Front wall for the welded equipment cover of a firefighting robot, 120 a year.

The wall leans back at 60° to the horizontal. In its own plane, measured up the slope from its lower edge, it closes an opening 458 mm wide at the foot and 354 mm wide at 164.5 mm. The cover's sides and roof are 1.5 mm mild steel, its base plate 2 mm. Everything is painted together, and the inside must stay dry to IP65.

It carries, each fixed by a nut from inside:
- five M16 cable glands, 22 mm across, for the water cannon, which stands ahead of the wall;
- one M16 pressure vent, 21 mm across;
- a gas detector with an M22 neck and a 50 mm body, 260 g.

A spanner must get round every gland. Loads are hose spray and handling.

The outline follows the opening: a trapezium 458 mm wide at the foot, 354 mm at the top and 164.5 mm up the slope, with 2 mm corners. It is flat, so one laser cut makes it, holes included.

I use the same 1.5 mm mild steel as the sides and roof. Equal thickness makes the edge welds easy, and all of it takes one coat of paint.

The five glands stand in a row 95 mm up the slope, 40 mm apart. With bodies 22 mm across that leaves 18 mm between neighbours for a spanner. Their holes are 16.3 mm.

The two other fittings sit lower, at 60 mm, where the wall is wider: the gas detector 120 mm to one side in a 22.3 mm hole, the vent 130 mm to the other. The detector's 50 mm body then clears the nearest gland by about 17 mm.

CAD program (CadQuery, mm):

```python
"""Shell front."""

import math
import cadquery as cq

DECK_Z = 395
PANEL_HOLE = 22.3
SEAL_GAP = 6.5
BASE_T = 2
SHELL_T = 1.5
SHELL_Z, SHELL_TOP, SHELL_HALF = DECK_Z + SEAL_GAP + BASE_T, 546, 229
SHELL_LEAN, SHELL_SLOPE = 20, 60
SLANT = (SHELL_TOP - SHELL_Z) / math.sin(math.radians(SHELL_SLOPE))
GLAND_X, GLAND_V, GAS, VENT = (-80, -40, 0, 40, 80), 95, (-120, 60), (130, 60)


def shell_half(z):
    return SHELL_HALF - (z - SHELL_Z) * math.tan(math.radians(SHELL_LEAN))


low, high = shell_half(SHELL_Z), shell_half(SHELL_TOP)

front = (
    cq.Workplane("XY")
    .polyline([(-low, 0), (low, 0), (high, SLANT), (-high, SLANT)])
    .close()
    .extrude(SHELL_T)
    .edges("|Z")
    .fillet(2)
    .faces(">Z")
    .workplane(origin=(0, 0, 0))
    .pushPoints([*((x, GLAND_V) for x in GLAND_X), VENT])
    .hole(16.3)
    .pushPoints([GAS])
    .hole(PANEL_HOLE)
)

result = front
```
